A glider's battery slides in a cradle that swings ±60° about the hull's axis. This is the cradle's aft end, 20 a year, in dry air. Seen from the battery, x is right and y up from the swing axis.

- Guide rods, 5 mm with M3 ends: (±25.5, -10).
- Lead screw in a 3 × 7 × 3 bearing: (0, 15). Thrust is 30 N, 60 at a stall; the screw's end passes aft to a gear.
- Gearmotor on the battery side: (-12, 15). Its pilot is 4 mm, its M1.6 screws are 9 mm apart along x, and its 10 mm shaft drives a gear behind.
- Swing journal's pin, 6 mm, bonded: (0, 0).
- Cable rods, 2 mm: (±20.5, 6).
- Limit switch, one M2 screw: (14, 17.5).

It swings in a 70 mm bore, past fixed 6 mm bars that stand at (±16, 26) in mid-position.

Guide rods, screw, gearmotor and journal must stay parallel through one plate, so it is milled from 6061-T6, 4 mm thick, and anodised.

The outline follows the swing. Over ±60° the fixed bars sweep past the top and sides, and their inner edge is 27.5 mm from the axis, so the plate narrows upward. Below them it spreads to carry the guide rods, and its rounded corners reach 32 mm in the 35 mm radius.

Each guide rod sits in a 1 mm deep seat and is drawn in by a countersunk M3 screw, which stays flush with the aft face. The screw's bearing presses into a 3 mm deep seat. The last 1 mm is a lip with a 5.5 mm hole, which takes the thrust and lets the shaft through.

At the gearmotor the plate is stepped down to 1.5 mm. Short M1.6 screws then reach its threads, and 8.5 mm of its shaft stands out behind for the gear. Two 8 mm windows flank the journal.

CAD program (OpenSCAD, mm):

```openscad
// Rear plate.

$fn = 96;

function mirrored(u, v) = [[-u, v], [u, v]];

CLEAR_M1_6 = 1.8;
CLEAR_M3 = 3.4;
DRILL_ANGLE = 140;
SINK_D = 6.8;  // ISO 10642 M3
EDGE = 0.3;  // lead-in of bores and broken edges
TIGHT_IN_ALLOY = 0.005;
MODULE = 0.6;
PINION_TEETH = 20;
PLATE_T = 4;
MOTOR_WEB = 1.5;
N20_HOLES = 4.5;
SCREW_AT = [0, 15];
PITCH_MOTOR = [MODULE * PINION_TEETH, SCREW_AT[1]];
SCREW_BEARING = [3, 7, 3];
STUB_PIN = 6;
GUIDES = mirrored(25.5, -10);
GUIDE_D = 5;
GUIDE_SEAT = 1;
VANE_U = -14;
SWITCH_SCREW_V = 17.5;
STAYS = mirrored(20.5, 6);  // they keep the cradle's leads off the carriage and the screw
STAY_D = 2;
STAY_SEAT = 2;
eps = 0.01;

// Places on a face at height z that looks up (1) or down (-1).
module level(z, points, facing = 1) {
    for (p = points)
        translate([p[0], p[1], z])
            rotate([facing > 0 ? 0 : 180, 0, 0])
                children();
}

// A flat-bottomed hole, with a lead-in.
module bore(d, depth, lead = 0) {
    translate([0, 0, -depth])
        cylinder(d = d, h = depth + eps);
    if (lead > 0)
        translate([0, 0, -lead])
            cylinder(r1 = d / 2, r2 = d / 2 + lead + eps, h = lead + eps);
}

function point_length(d) = d / 2 / tan(DRILL_ANGLE / 2);

// A drilled hole that ends in the drill's point.
module drill(d, depth) {
    rotate_extrude()
        polygon([
            [0, -depth - point_length(d)],
            [d / 2, -depth],
            [d / 2, eps],
            [0, eps]
        ]);
}

// For an M3 countersunk screw.
module countersink(depth) {
    bore(CLEAR_M3, depth, (SINK_D - CLEAR_M3) / 2);
}

MOTOR_POCKET = [14.5, 12.5, 2.1];

function n20_screws(place) =
    [for (side = [-1, 1]) [place[0] + side * N20_HOLES, place[1]]];

module n20_holes(z, place, depth) {
    level(z, [place])
        bore(4, depth);
    level(z, n20_screws(place))
        bore(CLEAR_M1_6, depth);
}

PLATE_WINDOWS = [8, mirrored(13.5, -8.5)];
SCREW_LIP_D = 5.5;

module plate_outline() {
    offset(r = 5)
        offset(delta = -5)
            polygon([[32.5, -15], [17.5, 21.5], [-17.5, 21.5], [-32.5, -15]]);
}

// The face at z = PLATE_T looks at the carriage: forward on the rear plate.
module cradle_plate() {
    difference() {
        linear_extrude(PLATE_T)
            plate_outline();
        level(PLATE_T, GUIDES)
            bore(GUIDE_D + 0.02, GUIDE_SEAT);
        level(0, GUIDES, -1)
            countersink(PLATE_T + eps);
        level(PLATE_T, [SCREW_AT]) {
            bore(SCREW_BEARING[1] - TIGHT_IN_ALLOY, SCREW_BEARING[2], 0.2);
            bore(SCREW_LIP_D, PLATE_T + eps);
        }
        level(PLATE_T, [[-VANE_U, SWITCH_SCREW_V]])
            bore(2, PLATE_T + eps);
        level(PLATE_T, STAYS)
            drill(STAY_D + 0.1, STAY_SEAT + EDGE);
    }
}

PITCH_MOTOR_ON_PLATE = [-PITCH_MOTOR[0], PITCH_MOTOR[1]];

module motor_step() {
    translate([PITCH_MOTOR_ON_PLATE[0] - 4, PITCH_MOTOR_ON_PLATE[1] + 3])
        offset(r = MOTOR_POCKET[2])
            square([22 - 2 * MOTOR_POCKET[2], 18 - 2 * MOTOR_POCKET[2]], center = true);
}

difference() {
    cradle_plate();
    level(0, [[0, 0]], -1)
        bore(STUB_PIN, PLATE_T + eps, EDGE);
    level(PLATE_T, PLATE_WINDOWS[1])
        bore(PLATE_WINDOWS[0], PLATE_T + eps);
    translate([0, 0, MOTOR_WEB])
        linear_extrude(PLATE_T)
            motor_step();
    n20_holes(MOTOR_WEB, PITCH_MOTOR_ON_PLATE, MOTOR_WEB + eps);
}
```
